This shaft carries a wiper gearbox's swing from its pinion to the drive disc outside, round a washer tube of 6 mm that stands still in its middle. Heights from the inside of the cover: a swinging plate with a 10 mm hole at 2.0 to 4.5 mm, a hardened pinion with a serrated 10.9 mm bore at 4.6 to 8.8, two 12 mm bronze bushes at 8.9 to 16.9 and 24 to 32, an O-ring for a 12 mm shaft up to 34.7, and the plastic disc's 10.9 mm bore from 36 to 47, where the shaft's end must also seat a 6 x 1.5 O-ring round the tube. A blocked blade means 12 N m and 460 N sideways at 42.5 mm height; the tailgate is damp, and we build 150,000 a year.

Everything sits on one axis, and the diameters step so that each part goes on from its own end. I turn the shaft from C45 bar, then phosphate it against damp. The body is ground to size after that, to Ra 0.4 or finer, because phosphate is rough and would wear the O-ring; grease guards the bare steel there. The oil that the phosphate needs goes on last, as the grinding coolant would wash it out.

The body is 11.95 mm, with 0.05 mm of play in the bushes. Toward the cover it drops to 11 mm for the pinion and 9.95 mm for the plate. Toward the disc it drops to 11 mm again. Both 11 mm seats are knurled and grip their bores without keys.

The bore is 6.5 mm, so the still tube has 0.25 mm all round. What's left is ample: 12 N m on an 11 mm seat with that bore is 12,000 / 230 = 52 MPa in torsion, and 460 N at 14.5 mm from the upper bush's middle bends the body with 6,670 / 153 = 44 MPa.

The shaft is 46 mm long and ends 46.8 mm above the cover. Its end face is flat out to 10 mm diameter, and so forms the floor under the tube's O-ring.

The model, in CadQuery:

```python
"""Output shaft. z = 0 is its inner end, 0.8 mm above the inside of the cover, and z points toward the disc.
The heights among the constants count from 12.2 mm below the inside of the cover."""

import cadquery as cq

MOTOR_Z = 26
WHEEL_W = 8
WHEEL_Z = MOTOR_Z - WHEEL_W / 2
HUB_DROP = 1
LINK_T = 4
LINK_Z = WHEEL_Z - HUB_DROP - 0.1 - LINK_T
OUT_Z, PINION_Z, PINION_T, HUB_Z, OUT_TOP_Z = 13, LINK_Z - 0.1, LINK_T + 0.2, 48.2, 59
OUT_D, OUT_KNURL_D, OUT_PIVOT_D, OUT_BORE = 11.95, 11, 9.95, 6.5


def output_profile():
    """The outside of the output shaft, from its inner end."""
    pivot, knurl, body = OUT_PIVOT_D / 2, OUT_KNURL_D / 2, OUT_D / 2
    points = [(pivot - 0.2, OUT_Z), (pivot, OUT_Z + 0.2), (pivot, PINION_Z), (knurl, PINION_Z), (knurl, PINION_Z + PINION_T), (body, PINION_Z + PINION_T),
              (body, HUB_Z - 0.6), (body - 0.25, HUB_Z), (knurl, HUB_Z), (knurl, OUT_TOP_Z - 0.5), (knurl - 0.5, OUT_TOP_Z)]
    return [(r, z - OUT_Z) for r, z in points]


profile = [(OUT_BORE / 2, 0), *output_profile(), (OUT_BORE / 2, OUT_TOP_Z - OUT_Z)]

result = cq.Workplane("XZ").polyline(profile).close().revolve(360, (0, 0, 0), (0, 1, 0))
```
